- Draws a dividing head's spindle back against its front taper bearing, sets the preload and must then stay put.
- Datum: the rear face of the thrust bearing that it presses on, which is 42 mm across. Distances run backward.
- Spindle thread: M25 x 1.5, from 1 mm in front of the datum to 11 mm behind it.
- It turns with the spindle inside a fixed recess of 42.5 mm bore. Chips must not reach the bearing through that recess.
- Nothing may stand more than 15 mm behind the datum.
- It can be reached only from behind, both for turning and for locking.
- Axial load about 1 kN, besides the preload.
- 1,500 a year, each set by hand.

With only the rear face in reach, a hexagon or side slots are no use. I put two 4 mm holes, 5 mm deep, in that face for a pin socket.

The nut is turned from C45, 42 mm across and 10 mm thick, so it covers the bearing and leaves 0.25 mm round it as a chip barrier. The thread is cut in the same chucking as the bearing face, which keeps the face square to it.

For locking, a 1 mm slit runs in from one side, 3 mm below the rear face. An M4 cap screw through the lip pinches the slit and jams the thread. This can be undone without marking the spindle, where a radial grub screw would have no access. The slit stops 3 mm short of the centre line, 1 mm short of the socket holes. The screw's head ends 14 mm behind the bearing, within the 15 allowed.

The model, in CadQuery:

```python
"""Preload nut. A screw pinches the slit to lock the thread; the two holes take a pin socket.

Z points backward: the nut's rear face is at z = 0, and the brief's datum, the bearing's rear face, at z = -10.
"""

import cadquery as cq

CLEAR = {4: 4.5, 5: 5.5, 6: 6.6, 10: 11}
EDGE = 0.5
TAIL_D = 25
THRUST_OD = 42
NUT_W, NUT_LIP, NUT_SLIT, NUT_SLIT_END, NUT_HOLES, SPANNER_HOLE = 10, 3, 1, 3, 17, (4, 5)

slit = (
    cq.Workplane("XY", origin=(NUT_SLIT_END, 0, -NUT_LIP - NUT_SLIT))
    .box(THRUST_OD, THRUST_OD, NUT_SLIT, centered=(False, True, False))
)

nut = (
    cq.Workplane("XY")
    .circle(THRUST_OD / 2)
    .circle(TAIL_D / 2)
    .extrude(-NUT_W)
    .edges("%CIRCLE")
    .chamfer(EDGE)
    .cut(slit)
    .faces(">Z")
    .workplane(origin=(0, 0, 0))
    .pushPoints([(NUT_HOLES, 0)])
    .cboreHole(4, CLEAR[4], NUT_LIP)
    .pushPoints([(0, NUT_HOLES), (0, -NUT_HOLES)])
    .hole(*SPANNER_HOLE)
)

result = nut
```
